In a dispensing head, everything that touches adhesive or sees the part must come off together and return to the same place. This part carries it, between the head's body above and the nose below. Measure x and y (rearward) from the head's vertical axis.

- Body: 42 mm square. M3 screws pass down from it into the nose at x ±14.5, y −8 and 6; from the nose, a 3 mm dowel rises through this part into the body at (−14.5, −1), and a 3 mm diamond pin, free along x, at (14.5, −1).
- On top: a valve block with M3 threads at (±7, −32) and (±15, −33), its front at y −40; a 9 mm square camera at (−6, −6); a stepper with a 4 mm boss at (4, 3).
- Through it: a 5 mm feed tube at (0, −24.5) and a 4 mm sensor at (−6.5, 4).
- Below: a lens slide runs on two 3 mm pins at (−1, 3) and (6, −9), 16 long, of which 12 stand out below.
- A sideways crash puts 70 N m through the joint.
- Up to 5 mm of height. 50 a year.

Most of this part is a hole pattern, and the pattern must be true: camera, lens pins and dowels all take their place from it. It is milled from 6061 flat bar in one clamping for the holes, then anodised black to keep stray light from the camera. The reamed holes are plugged for the anodising: a layer of 0.01 mm would narrow them by about as much, and take most of the dowels' play.

The plate is 45 x 59 x 4 mm. It reaches forward to y −41, just past the valve block. The crash moment passes through it as pressure between body and nose, so 4 mm is enough. It also holds the 3 mm lens pins over more than their own diameter.

The lens pins are pressed into 2.98 mm holes. The dowel holes are 3.02 mm, a sliding fit, so the tool lifts off and returns to the same place. Both can be round, because the diamond pin forgives a small error in their distance.

Feed tube and camera have 5.5 mm openings; the stepper's boss and the sensor have 4.1 mm. The remaining holes clear M3 screws.

The model, in FreeCAD:

```python
"""Tool plate. Carries the whole tool, which comes off with four screws in the body's windows, and goes back on the nose's two pins.

The origin is on the head's vertical axis, 124 above the plate's top face."""

import FreeCAD as App
import Part
from FreeCAD import Vector

BOTH = (-1, 1)
CLEARANCE = {2: 2.4, 3: 3.4, 4: 4.5, 5: 5.5, 6: 6.6, 8: 9}
LEAD_IN = 0.3
PIN_PRESS, PIN_SLIP = {3: 2.98, 6: 5.97}, {3: 3.02, 6: 6.02}  # reamed holes for ISO 2338 m6 dowels
BODY = 42
BODY_Z = (-124, 62)
NOSE_Z = (-204, -128)
NOSE_BOLTS, NOSE_PINS = [(i * 14.5, y) for i in BOTH for y in (-8, 6)], [(i * 14.5, -1) for i in BOTH]
FEED_Y = -24.5
POST_X = 15
POST_Y = -33
BLOCK_BOLTS = [(-7, -32), (7, -32)]
OPTIC = (-6, -6)
LENS_SCREW_AT = (4, 3)
LENS_PINS = [(-1, 3), (6, -9)]
HOME_AT = (-6.5, 4)


def at_z(z, spots):
    return [Vector(x, y, z) for x, y in spots]


def drilled(spots, d, depth):
    """Cutters for plain holes, which go up from each spot."""
    return [Part.makeCylinder(d / 2, depth, spot) for spot in spots]


def reamed(spots, d, depth):
    """Cutters for pin holes, which go up from each spot and end in a lead-in."""
    cutters = []
    for spot in spots:
        bore = Part.makeCylinder(d / 2, depth - LEAD_IN, spot)
        lead_in = Part.makeCone(d / 2, d / 2 + LEAD_IN, LEAD_IN, spot + Vector(0, 0, depth - LEAD_IN))
        cutters.append(bore.fuse(lead_in))
    return cutters


z0, z1 = NOSE_Z[1], BODY_Z[0]
width = BODY + 3
plate = Part.makeBox(width, 18 + 41, z1 - z0, Vector(-width / 2, -41, z0))
corners = [e for e in plate.Edges if e.BoundBox.ZLength > (z1 - z0) / 2]
plate = plate.makeFillet(2, corners)

holes = drilled(at_z(z0, NOSE_BOLTS + BLOCK_BOLTS + [(i * POST_X, POST_Y) for i in BOTH]), CLEARANCE[3], z1 - z0)
holes += drilled(at_z(z0, [OPTIC, (0, FEED_Y)]), 5.5, z1 - z0)
holes += drilled(at_z(z0, [LENS_SCREW_AT, HOME_AT]), 4.1, z1 - z0)
holes += reamed(at_z(z0, NOSE_PINS), PIN_SLIP[3], z1 - z0)
holes += reamed(at_z(z0, LENS_PINS), PIN_PRESS[3], z1 - z0)

result = plate.cut(holes)
Part.show(result)
```
